A measuring machine's right guideway, 2050 mm long, needs an outer cover against dust and hands; 100 a year. With x from the guide rail's middle, z from the table's top and y from the front, the table's edge lies at x = 60 and its underside at z = −350, moving parts reach out to x = 189, and a leg 140 mm wide travels through the top on the middle line, with a deck on it that reaches x = 90 at z = 211.5. Under the deck a cloth band, from x = −80 to 80 at z = 201.5, closes the slot that the leg travels in. End caps, 198.5 mm out and 223.5 mm high, offer M4 threads at x = 145, y = 50 and 2000 on top, and at z = −300 and 0, y = 18 and 2032 on the side; a steel tube, 30 mm wide, 50 high and 2 thick, is welded under the cover's top at x = 130, from y = 102 to 1948, and bears people who lean there. A cable carrier bolts to the bottom with two M6 at y = 1006, x = 144 and 188, and cables rise at x = 90 to 175, y = 1715 to 1880, which must stay connected when the cover comes off sideways.

One folded sheet wraps top, side and bottom, so there is no seam to catch dust. I take 1.5 mm steel, cut by laser and bent on the brake, since the tube under the top does the carrying. The wall's outer face stands at x = 200, which leaves 9.5 mm to the moving parts and lets the end caps fit inside.

The top ends at x = 75, 5 mm from the leg. Between the end caps its edge is bent down by 10 mm, which stiffens it and hides the cut. The lip ends at z = 215, so the leg's deck passes 3.5 mm below it while nobody leans on the cover. It needs that much: 500 N at mid-length bend the tube and the top (together 180,000 mm⁴ over 1850 mm) by 1.7 mm, and the lip, 125 mm from the wall where the tube is 70, sinks by 3.1 mm. That leaves 0.4 mm; a 12 mm lip, with 1.5 mm to sink, would rub on the deck.

The bottom stops 2 mm short of the table. A notch 200 mm long, from y = 1700 to 1900, is open toward the table. Once the cable carrier is unscrewed from it, the cover therefore draws off past the cables without a plug being pulled. Six 4.5 mm holes meet the caps' threads, and two of 6.6 mm take the cable carrier.

CAD program (FreeCAD, mm):

```python
"""Outer guide cover."""

import math
import FreeCAD as App
import Part
from FreeCAD import Vector

X, Y, Z = Vector(1, 0, 0), Vector(0, 1, 0), Vector(0, 0, 1)
SIDES = (-1, 1)
SHEET = 1.5
BRACKET_SHEET = 3
CLEARANCE = {3: 3.4, 4: 4.5, 5: 5.5, 6: 6.6, 8: 9, 10: 11, 12: 13.5, 16: 17.5}
TRAVEL_Y = 1200
OVERTRAVEL = 2
RANGE_Y = (134 - TRAVEL_Y - 2 * OVERTRAVEL, 134)
TABLE_W, TABLE_D, TABLE_H = 1365, 2050, 350
RAIL_X = 1305
GUIDE_OUT = 200
GUIDE_TOP = 225
GUIDE_SLOT = 75
GUIDE_BEND = 4
TABLE_EDGE = TABLE_W - RAIL_X
CAP_TOP = 100
GUIDE_LIP = 10  # stays off the leg's deck when someone leans on the cover
COVER_SLOT_Y = (CAP_TOP + 2, TABLE_D - CAP_TOP - 2)
BEAM_Y = 1430
LEG_FRONT = 14
RIGHT_TUBE = (140, 240)
FOOT_V = LEG_FRONT + RIGHT_TUBE[1] / 2
CARRIER_END_SIZE = (20, 58, 36)
CARRIER_BOLTS = 22

HANGER_Y, HANGER_X = -90, 150
Y_CARRIER_START = Vector(
    HANGER_X + BRACKET_SHEET + CARRIER_END_SIZE[2] / 2 - 5,
    BEAM_Y + FOOT_V + sum(RANGE_Y) / 2 + HANGER_Y,
    -TABLE_H,
)
CARRIER_SCREWS = [Y_CARRIER_START + X * (s * CARRIER_BOLTS) for s in SIDES]
OUTER_TOP_SCREWS = [Vector(145, y, GUIDE_TOP) for y in (50, TABLE_D - 50)]
OUTER_WALL_SCREWS = [Vector(GUIDE_OUT, y, z) for y in (18, TABLE_D - 18) for z in (-300, 0)]


def outline(points, radii):
    """Face with square corners, each rounded by its radius."""
    corners = []
    for i, (p, r) in enumerate(zip(points, radii)):
        a = (points[i - 1] - p).normalize()
        b = (points[(i + 1) % len(points)] - p).normalize()
        middle = p + (a + b) * (r * (1 - math.sqrt(0.5)))
        corners.append((p + a * r, middle, p + b * r, r))
    edges = []
    for i, (start, middle, end, r) in enumerate(corners):
        if r:
            edges.append(Part.Arc(start, middle, end).toShape())
        edges.append(Part.LineSegment(end, corners[(i + 1) % len(corners)][0]).toShape())
    return Part.Face(Part.Wire(edges))


def block(x, y, z):
    return Part.makeBox(x[1] - x[0], y[1] - y[0], z[1] - z[0], Vector(x[0], y[0], z[0]))


def fold(line, span, t=SHEET, radius=GUIDE_BEND):
    """Sheet that is bent to the left along a line of (x, z) points, with its thickness on the line's left."""
    line = [Vector(x, span[0], z) for x, z in line]
    ways = [(b - a).normalize() for a, b in zip(line, line[1:])]
    pairs = list(zip([ways[0], *ways], [*ways, ways[-1]]))
    inner = [p + (a + b).cross(Y) * (t / (1 + a.dot(b))) for p, (a, b) in zip(line, pairs)]
    bends = len(line) - 2
    radii = [0] + [radius + t] * bends + [0, 0] + [radius] * bends + [0]
    return outline(line + inner[::-1], radii).extrude(Y * (span[1] - span[0]))


def clearance_holes(points, d, up):
    return [Part.makeCylinder(CLEARANCE[d] / 2, SHEET, p, up * -1) for p in points]


cover = fold(
    [(TABLE_EDGE + 2, -TABLE_H), (GUIDE_OUT, -TABLE_H), (GUIDE_OUT, GUIDE_TOP), (GUIDE_SLOT, GUIDE_TOP)],
    (0, TABLE_D),
)

# Bent down along the slot, between the end caps.
top = (GUIDE_TOP - SHEET, GUIDE_TOP)
cover = cover.cut(block((GUIDE_SLOT, GUIDE_SLOT + GUIDE_BEND + SHEET), COVER_SLOT_Y, top))
for y in (COVER_SLOT_Y[0] + 1, COVER_SLOT_Y[1] - 1):
    cover = cover.cut(block((GUIDE_SLOT, GUIDE_SLOT + GUIDE_BEND + 2 * SHEET), (y - 1, y + 1), top))
lip = fold(
    [(GUIDE_SLOT + 20, GUIDE_TOP), (GUIDE_SLOT, GUIDE_TOP), (GUIDE_SLOT, GUIDE_TOP - GUIDE_LIP)],
    (COVER_SLOT_Y[0] + 2, COVER_SLOT_Y[1] - 2),
)
cover = cover.fuse(lip).removeSplitter()

holes = clearance_holes(OUTER_TOP_SCREWS, 4, Z)
holes += clearance_holes(OUTER_WALL_SCREWS, 4, X)
holes += clearance_holes(CARRIER_SCREWS, 6, Z * -1)
for hole in holes:
    cover = cover.cut(hole)

# cable entry, open so that the cover draws off the cables
entry = [(0, 1700), (GUIDE_OUT - 20, 1700), (GUIDE_OUT - 20, 1900), (0, 1900)]
entry = outline([Vector(x, y, -TABLE_H) for x, y in entry], [15] * 4).extrude(Z * SHEET)
cover = cover.cut(entry)

result = cover.removeSplitter()
Part.show(result)
```
